Left leg, thigh to ankle, of a posable 110 g toy dinosaur. It should put weight low down and be bright blue. Datum: hip axis; x rearward, z up, y outward from the toy's mid-plane, mm.

**Hip**
- Torso peg 7.4 to y = 18.2, then a 4 spigot to y = 20 with a 5 washer on its end.
- O-ring 7.5 × 1.5 on the torso's face at y = 13.7, to be squeezed 0.44.
- Torso key, radii 5.6 to 7, to y = 18.7, spanning 50° either side of a line forward and 63° down. Stop the leg at ±45°.
- Cover cap 6.4 across, 2.6 long.

**Ankle at (3.4, -23)**
- Foot lug 3.1 thick, centred near y = 18.5, swinging ±20°, with an O-ring standing out of one face. Its top is round, radius 4, for 20° either side of the shank's line; from there a flat runs on 2.9 each way to an ear, and these stop the foot on the leg.
- Screw M1.7 × 8, plain shank 2 × 4.5, head 3.2.

Toe load: 1.3 N m at the hip. 120,000 a year.

Weight low down points to zinc, die cast and painted. The leg is a shell about 1 mm thick and open toward the body, where the opening is hidden.

The hip boss ends at y = 14.71. The ring pushes the leg out by 0.05 mm, until its seat, at y = 19.95, meets the washer at 20. The boss then stands at y = 14.76 and leaves 1.06 mm for the 1.5 mm ring, which is squeezed 0.44 mm as asked. A boss made to end at y = 14.76 would squeeze it only 0.39 mm. The bore is 7.6 mm, and a web of about 1.45 mm at its end is held by the washer. Two ribs inside the thigh stand 95° either side of the key's line, so the key, 50° wide each way, meets them after 45°. A seat outside hides the screw under the cap.

The ankle is a fork with a 3.3 mm slot, formed by a slide. Its cheeks have a lead-in 0.45 mm deep, so the ring slides in without being cut. The outer cheek is 1.3 mm thick under the screw head. With the slot that makes 4.6 mm, so the 4.5 mm shank lets the fork close by 0.1 mm at most, and the 3.1 mm lug stays free. The inner cheek is thickened to 4 mm and gives 3.4 mm of thread.

The part in build123d (millimetres):

```python
"""Leg left, about the hip axis. Outward is -Y here, where the brief counts y outward."""

import math
from bisect import bisect
from functools import cache
from itertools import accumulate
from build123d import *

HIP = (0.3, 38)
ANKLE = (3.7, 15)
TRACK = 18.5  # mid-plane to the middle of a foot
HIP_SWING = 45
THIGH = ((-9.8, 0.4, 1.8, 0.8, 2.5, 0), (-9.4, -3.7, 5.3, 10.5, 3, 0), (-5.6, -7, 7.9, 12.7, 3.8, 0), (2, -9.2, 8.7, 12.9, 4.2, 0),
         (11, -8.9, 7.6, 12.6, 4.2, 0), (18, -7, 4, 12, 3.6, 0), (21, -5.2, 0.3, 9.5, 3, 0), (21.4, -3.2, -2, 0.8, 2.5, 0))
ZINC = 1
DRAFT = 1
PLAY = 0.2
SCREW_FLOOR = 1.3
ZINC_DRAFT = 0.6
HIP_WASHER = (2.2, 5, 0.3)
HIP_ORING = (7.5, 1.5)
SPIGOT_D = 4
LEG_SQUEEZE = 0.44
HIP_CAP = (6.4, 4.3)
CAP_L = 2.6
GLUE = 0.06
HIP_FACE = 13.7
HIP_PEG = 18.2
HIP_END = 20
HIP_PEG_D = 7.4
HIP_BOSS_R = 5.1
KEY_HALF = 50
LEG_Y, THIGH_MID, THIGH_LEAN, HIP_RING, KNEE, KNEE_R, FORK_R = (13.9, 23), 11, 117, (3.9, 23.2), (-4.2, -15.2), 4.1, 3.3
DISH_AT, DISH_LONG, DISH_R, DISH_Y = 3.4, 26, 14, 22.3
THIGH_FACET, FACET_WAY = (6.6, -22.1, 1), (0.68, -0.72, -0.12)
THIGH_NOTCHES = ((95, 5.7, 7.5, 1.5), (126, 5.4, 7.2, 1.5), (157, 5.3, 7, 1.5), (-119, 7.2, 16.5, 0.5))  # angle, from, to, width
SHANK_PANEL, CALF = ((-4.6, -16.6, 0.6), (2.6, -20.2, 0.3), (3.6, -19.6, 0.3), (-1.8, -13.4, 0.6)), ((-0.6, -15), (4.8, -17.3, 1), (5.5, -22), (1, -19))
ANKLE_RING, RELIEF, HIP_CAP_PROUD = 5.2, 0.35, 0.3
FORK_W = 3.3
LUG_R = 4
ANKLE_SCREW = (1.7, 8)
ANKLE_SHANK = (2, 4.5)
ANKLE_PILOT = 1.62
FORK_LEAD = (3, 0.45)
SIDE = Plane.XZ  # sketches of the left side: its normal points outward


def polar(r, angle, about=(0, 0)):
    return about[0] + r * math.cos(math.radians(angle)), about[1] + r * math.sin(math.radians(angle))


def swung(point, angle):
    return polar(math.hypot(*point), math.degrees(math.atan2(point[1], point[0])) + angle)


def place(xz, pitch=0, y=0):
    return Pos(xz[0], y, xz[1]) * Rot(0, pitch, 0)


def facing(xz, out, side=-1):
    """A frame on the cross axis through xz, so far from the mid-plane, its z pointing outward."""
    return Pos(xz[0], side * out, xz[1]) * Rot(-90 * side, 0, 0)


ANKLE_IN_LEG = (ANKLE[0] - HIP[0], ANKLE[1] - HIP[1])
SHANK_UP = math.degrees(math.atan2(KNEE[1] - ANKLE_IN_LEG[1], KNEE[0] - ANKLE_IN_LEG[0]))
HIP_SEAT = HIP_END - 0.05
HIP_BOSS = HIP_FACE + HIP_ORING[1] - LEG_SQUEEZE - (HIP_END - HIP_SEAT)  # the ring pushes the leg out until its seat meets the washer
FORK_SLOT = (TRACK - FORK_W / 2, TRACK + FORK_W / 2)
HIP_CAP_SEAT = HIP_RING[1] + HIP_CAP_PROUD - CAP_L
ANKLE_SEAT = FORK_SLOT[1] + SCREW_FLOOR


def row_at(rows, t):
    """The row at t (0 to 1) on the cubic spline that the rows steer."""
    last = len(rows) - 3
    knots, t = [0, 0, 0, *range(last + 1), last, last, last], t * last
    span = min(max(int(t), 0), last - 1)
    near = list(rows[span:span + 4])
    for level in (1, 2, 3):
        for j in range(3, level - 1, -1):
            share = (t - knots[span + j]) / (knots[span + j + 4 - level] - knots[span + j])
            near[j] = [a + (b - a) * share for a, b in zip(near[j - 1], near[j])]
    return near[3]


def skin_point(rows, t, angle):
    x, low, high, half, full, lift = row_at(rows, t)
    c, s = math.cos(angle), math.sin(angle)
    k = (abs(c) ** full + abs(s) ** full) ** (-1 / full)
    return Vector(x, half * c * k, (low + high) / 2 + (high - low) / 2 * (s * k + lift * (1 - (s * k) ** 2)))


@cache
def skin(rows, wall=0.0, seam=0, count=24, around=20):
    """A smooth body lofted along X; with wall, the body that lies so far inside it."""
    fine = [row_at(rows, k / 200) for k in range(201)]
    run = [0, *accumulate(math.hypot(b[0] - a[0], max(abs(q - p) for p, q in zip(a[1:4], b[1:4]))) for a, b in zip(fine, fine[1:]))]
    sections = []
    for i in range(count):
        s = run[-1] * i / (count - 1)
        k = min(bisect(run, s) - 1, 199)
        t, ring = (k + (s - run[k]) / (run[k + 1] - run[k])) / 200, []
        for j in range(around):
            a = math.radians(seam + 360 * j / around)
            across, along = skin_point(rows, t, a + 0.02) - skin_point(rows, t, a - 0.02), skin_point(rows, t + 0.002, a) - skin_point(rows, t - 0.002, a)
            ring.append(skin_point(rows, t, a) - across.cross(along).normalized() * wall)
        if i in (0, count - 1):
            x = sum(p.X for p in ring) / around
            ring = [Vector(x, p.Y, p.Z) for p in ring]
        way = ((ring[1] - ring[-1]) * 8 - (ring[2] - ring[-2])) / 12
        sections.append(Wire([Edge.make_spline([*ring, ring[0]], [way, way], parameters=list(range(around + 1)), scale=False)]))
    return Solid.make_loft(sections)


def outline(points):
    """A flat face through corners (x, y) or (x, y, radius)."""
    face = Face(Wire.make_polygon([p[:2] for p in points]))
    for p in points:
        if len(p) > 2:
            face = face.fillet_2d(p[2], [face.vertices().sort_by_distance((*p[:2], 0))[0]])
    return face


def prism(points, start, end, draft=0, on=Plane.XY):
    """An outline at height start, drawn to end and narrowing by the draft."""
    block = Solid.extrude(Pos(0, 0, start) * (points if isinstance(points, Face) else outline(points)), (0, 0, end - start))
    if draft:
        sides = [face for face in block.faces() if abs(face.normal_at().Z) < 0.5]
        block = block.draft(sides, Plane((0, 0, start), z_dir=(0, 0, end - start)), draft)
    return on.location * block


def oblong(x0, x1, y0, y1, *radius):
    return (x0, y0, *radius), (x1, y0, *radius), (x1, y1, *radius), (x0, y1, *radius)


def spun(points):
    """A profile (r, z) turned about Z."""
    return Solid.revolve(SIDE.location * outline(points), 360, Axis.Z)


def rod(at, d, start, end, draft=0, on=Plane.XY):
    """A pin or hole, d across at start and narrowing by the draft toward end."""
    base = Plane((*at, start), x_dir=(0.6, 0.8, 0), z_dir=(0, 0, end - start))
    length = abs(end - start)
    return on.location * (Solid.make_cone(d / 2, d / 2 - length * math.tan(math.radians(draft)), length, base) if draft else Solid.make_cylinder(d / 2, length, base))


def spheroid(long, radius):
    """Drawn out along X, with its seam toward +Y."""
    arc = Edge.make_ellipse(long, radius, start_angle=0, end_angle=180)
    return Solid.revolve(Face(Wire([arc, Edge.make_line((-long, 0, 0), (long, 0, 0))])), 360, Axis.X)


def link(a, ra, b, rb):
    """The outline round two circles."""
    way = math.degrees(math.atan2(b[1] - a[1], b[0] - a[0]))
    side = math.degrees(math.acos((ra - rb) / math.dist(a, b)))
    a1, a2, b1, b2 = polar(ra, way + side, a), polar(ra, way - side, a), polar(rb, way + side, b), polar(rb, way - side, b)
    return Face(Wire([Edge.make_line(b1, a1), Edge.make_three_point_arc(a1, polar(ra, way + 180, a), a2), Edge.make_line(a2, b2),
                      Edge.make_three_point_arc(b2, polar(rb, way, b), b1)]))


def limb(face, start, end, edge, draft=2):
    """A drafted slab on the left side, its outer edge rounded."""
    slab = prism(face, start, end, draft)
    return SIDE.location * slab.fillet(edge, slab.faces().sort_by(Axis.Z)[-1].edges())


def stroke(points, width):
    """The outline of a line of that width."""
    ways = [(Vector(b) - Vector(a)).normalized() for a, b in zip(points, points[1:])]
    aside = [Vector(-(a + b).Y, (a + b).X) * (width / 2 / (1 + a.dot(b))) for a, b in zip(ways[:1] + ways, ways + ways[-1:])]
    return [tuple(Vector(p) + s * way)[:2] for way in (1, -1) for p, s in list(zip(points, aside))[::way]]


def left_of(y=0):
    return prism(oblong(-90, 90, -90, 130), -y, 60, on=SIDE)


def thigh(wall=0.0):
    dish = place((0, 0), THIGH_LEAN) * Pos(DISH_AT, -DISH_Y - DISH_R, -0.3) * Rot(180, 0, 0) * spheroid(DISH_LONG + wall, DISH_R + wall)
    facet = prism(oblong(-20, 20, -20, 20), -wall, 10, on=Plane(THIGH_FACET, z_dir=FACET_WAY))
    return place((0, 0), THIGH_LEAN, -THIGH_MID) * skin(THIGH, wall) - dish - facet


def fork_slot(reach=6):
    """Open downward; the foot's ears stop on its floor."""
    (near, far), (x, z), flare = FORK_SLOT, ANKLE_IN_LEG, 0.02 + reach * math.tan(math.radians(0.6))
    front, rear = (polar(4.6, SHANK_UP + side, polar(LUG_R + 0.02, SHANK_UP, ANKLE_IN_LEG)) for side in (90, -90))
    room = prism((front, rear, (x + 5, rear[1]), (x + 5.5, z - reach), (front[0] - 0.5, z - reach)), near - 2, far + 2, on=SIDE)
    start, deep = FORK_LEAD
    cheeks = [rod(ANKLE_IN_LEG, 2 * start - 0.4, face + 0.2 * way, face - way, -45, SIDE) for face, way in ((near, 1), (far, -1))]
    lead_in = prism(oblong(x - 1.5, x + 4.5, -far - deep - flare, deep + flare - near), z - reach, z - 0.5, 0.6).cut(*cheeks)
    return (room & prism(oblong(x - 9, x + 9, -far - flare, flare - near), z - reach, z + 7, 0.6)) + lead_in


inner, outer = LEG_Y
with BuildPart() as room:
    add([thigh(ZINC), prism(link(KNEE, KNEE_R - 1.2, polar(LUG_R + 3.7, SHANK_UP, ANKLE_IN_LEG), 2.5), inner - 1, outer - ZINC - 0.2, 2, SIDE)])
    add(rod((0, 0), 2 * HIP_BOSS_R, HIP_BOSS, 25, -1.5, SIDE), mode=Mode.SUBTRACT)
    for side in (-1, 1):  # ribs that the hip's key stops on
        rib = [swung((x, side * y), side * (KEY_HALF + HIP_SWING) - THIGH_LEAN) for x, y in oblong(HIP_BOSS_R - 0.8, 12, -0.03, 1.5)]
        add(prism(rib, 25, HIP_BOSS + 0.1, 0.6, SIDE), mode=Mode.SUBTRACT)
with BuildPart() as leg:
    add(thigh())
    for angle, start, end, width in THIGH_NOTCHES:
        add(prism(stroke((polar(start, angle), polar(end, angle)), width), outer - 3, outer + 2, -DRAFT, SIDE) - thigh(0.25), mode=Mode.SUBTRACT)
    add(limb(link(KNEE, KNEE_R, ANKLE_IN_LEG, FORK_R + 0.25), inner, outer, 0.9, 1.5))
    add([limb(SHANK_PANEL, outer - 0.9, outer + RELIEF, 0.25), limb(CALF, inner, FORK_SLOT[0] - 0.3, 0.5), rod(ANKLE_IN_LEG, ANKLE_RING, outer - 1, outer + RELIEF, 5, SIDE)])
    add(facing((0, 0), 0) * spun(((0, 20), (HIP_RING[0] + 0.7, 20), (*HIP_RING, 0.3), (0, HIP_RING[1]))))
    add(left_of(-inner), mode=Mode.INTERSECT)
    add([room.part, fork_slot()], mode=Mode.SUBTRACT)
    # hip bore and washer seat
    add([rod((0, 0), HIP_PEG_D + PLAY, HIP_PEG + 0.3, inner, -1.8, SIDE), rod((0, 0), SPIGOT_D + PLAY, HIP_PEG - 1, 25, on=SIDE)], mode=Mode.SUBTRACT)
    add([rod((0, 0), HIP_WASHER[1] + 0.4, HIP_SEAT, 25, -2, SIDE), rod((0, 0), HIP_CAP[0] + GLUE, HIP_CAP_SEAT, 25, on=SIDE)], mode=Mode.SUBTRACT)
    d = ANKLE_SCREW[0]
    add([rod(ANKLE_IN_LEG, 2 * d + 0.1, ANKLE_SEAT, 25, -2, SIDE), rod(ANKLE_IN_LEG, ANKLE_SHANK[0] + 0.1, TRACK, outer, on=SIDE)], mode=Mode.SUBTRACT)
    add(rod(ANKLE_IN_LEG, 2.4 * d, inner - 1.1, inner + 1, -2, SIDE))
    add(rod(ANKLE_IN_LEG, ANKLE_PILOT, inner - 1.2, TRACK, ZINC_DRAFT, SIDE), mode=Mode.SUBTRACT)

result = leg.part
```
